This pin joins the links of a bicycle chain. From the chain's middle plane, an outer plate sits on each side between 2.00 and 2.75 mm; its 3.55 mm hole widens to 3.84 mm over the last 0.25 mm. The pin must stay fixed in both plates, even when they are pushed sideways, and nothing may reach beyond 2.8 mm, where the next sprocket passes. Between the plates, an inner link with 3.70 mm bores turns on it by up to 33° and needs about 0.1 mm of play. The joint pulls 2,500 N in hard pedalling and must survive 8,000 N. It runs in grit with little oil. Riders want a light chain, and 112 million pins go into a year's production.

A 3.6 mm pin is 0.05 mm tight in the plates and has 0.1 mm of play in the inner link, so one ground diameter serves both fits.

It is a tube with a 1.7 mm bore, which saves 0.10 g a pin and lets punches spread the ends from inside. Spread to 3.84 mm, they fill the plates' funnels and lock them on. At 5.6 mm long, the pin uses the whole width allowed.

The two shear planes have 7.9 mm² each: 8,000/(2 × 7.9) = 506 MPa. The harder case is the plates crushing the tube's ends, hence the 0.95 mm wall. The flared mouth is 2.3 mm across and only 0.5 mm deep, so the wall is still full where each plate begins to bear. The crushing load needs a pull test.

The pin is cold extruded from 16MnCr5 wire, case-hardened and chromised against wear. The end faces are ground down to the tougher core, so that they are less likely to crack when spread.

CAD program (CadQuery, mm):

```python
"""Pin."""

from math import radians, tan
import cadquery as cq

INNER_WIDTH = 2.18  # at least
PLATE_T = 0.75  # precision strip, +-0.015
HOLE_D = 3.55
FUNNEL_DEPTH = PLATE_T / 3  # takes the spread end of the pin
FUNNEL_ANGLE = 60  # included angle
FUNNEL_D = HOLE_D + 2 * FUNNEL_DEPTH * tan(radians(FUNNEL_ANGLE / 2))
ROLLER_L_TOL = 0.02
ROLLER_L = INNER_WIDTH + ROLLER_L_TOL
PIN_D = HOLE_D + 0.05  # tight in the outer plates, free in the inner link's bores
PIN_BORE = 1.7  # leaves a thick wall against crushing by the outer plates
PIN_L = 5.6  # at most; the riveting punches set it
PIN_MOUTH_D = 2.3
PIN_MOUTH_DEPTH = 0.5
ROLLER_PLAY = 0.05  # each side
SIDE_PLAY = 0.1  # each side, set by the stop of the assembly press
INNER_Z = ROLLER_L / 2 + ROLLER_PLAY + PLATE_T
OUTER_Z = INNER_Z + SIDE_PLAY
PIN_END = [(PIN_D / 2, OUTER_Z + PLATE_T - FUNNEL_DEPTH), (FUNNEL_D / 2, OUTER_Z + PLATE_T), (FUNNEL_D / 2, PIN_L / 2)]

end_z = PIN_L / 2
pin = (
    cq.Workplane("XZ")
    .moveTo(PIN_BORE / 2, 0)
    .lineTo(PIN_BORE / 2, end_z - PIN_MOUTH_DEPTH)
    .tangentArcPoint((PIN_MOUTH_D / 2, end_z), relative=False)
    .polyline([*reversed(PIN_END), (PIN_D / 2, 0)], includeCurrent=True)
    .close()
    .revolve(360, (0, 0, 0), (0, 1, 0))
    .mirror("XY", union=True)
)

result = pin
```
